- Level floor inside the head of an indoor delivery robot. The goods compartment stands on it, and posts on it carry the head's top.
- Positions are x, y in mm from the robot's upright axis; the front is −y.
- Below: five pillars with M6 threads at (±64, −88), (105, 38), (55, 97) and (−97, −55), and a centre post with an M4 thread at (0, 0).
- Above: three 20 × 20 posts, M6 in their ends, at (±55, −120) and (138, 20). The first two must not twist; each has an open 6 mm slot facing −y.
- Hanging below: two rubber buffers, M4, at (37.5, 120) and (−120, −37.5).
- Two cable trunks pass at (±25, −138) in snap bushings for 20 mm holes in a 3 mm panel.
- A screwdriver with a screw in its jaws passes down at (±139, 50).
- A door's inner face sweeps round at radius 173.
- Everyday load: 100 N of goods, plus 100 N of weight through the posts.
- 2,000 a year.

Everything that meets this shelf carries it, stands on it, hangs under it or passes through it, so it can be a flat disc with holes. I cut it by laser from 3 mm S235 and zinc plate it; there are no bends and no press tool. The trunks' bushings ask for 3 mm, and that thickness also gives six turns of an M3 thread.

The radius is 168 mm, which leaves 5 mm to the sweeping door. Pillars and posts get 6.6 mm clearance holes, the centre post and buffers 4.5 mm.

One end screw can't stop a post from turning. So I tap an M3 hole 8.5 mm in front of the axis of each of the two front posts. A small cap screw stands there with its 5.5 mm head in the post's 6 mm slot and keeps the post square.

The screwdriver holes are 22 mm, so a screw held in the jaws passes too. They still leave 9 mm of steel to the rim.

CAD program (FreeCAD, mm):

```python
"""Shelf."""

import FreeCAD as App
import Part
from FreeCAD import Vector

PLATE = 3
POST = 20
SHELF_R = 168
CLEAR = {3: 3.4, 4: 4.5, 5: 5.5, 6: 6.6, 8: 8.5, 10: 10.5, 12: 12.5}
GROMMET_D = 20
DRIVER_WAY = 22  # passes a long driver with a shoulder screw in its jaws
BIN_Y = -110
LOWER_ARM_W = 60


def pair(x, y):
    return [(x, y), (-x, y)]


NECK_PILLARS = pair(64, -88) + [(105, 38), (55, 97), (-97, -55)]  # the five pillars below
HEAD_POSTS = pair(55, BIN_Y - POST / 2) + [(138, 20)]
MOUNT = 15
TRUNKS = pair(25, -138)
POST_KEYS = [(x, y - 8.5) for x, y in HEAD_POSTS[:2]]  # a screw's head stands in a slot, and keeps the post square
FOOT_TABS = pair(139, 50)  # screws further down, which the screwdriver reaches through this shelf
DOOR_STOPS = [((LOWER_ARM_W + MOUNT) / 2, 120), (-120, -(LOWER_ARM_W + MOUNT) / 2)]


def holes(d, points):
    """Round holes through the plate."""
    return [Part.makeCylinder(d / 2, PLATE + 2, Vector(x, y, -1)) for x, y in points]


plate = Part.makeCylinder(SHELF_R, PLATE)
plate = plate.cut(
    holes(GROMMET_D, TRUNKS)
    + holes(DRIVER_WAY, FOOT_TABS)
    + holes(CLEAR[6], NECK_PILLARS + HEAD_POSTS)
    + holes(CLEAR[4], DOOR_STOPS + [(0, 0)])
    + holes(3, POST_KEYS)
)

result = plate
Part.show(result)
```
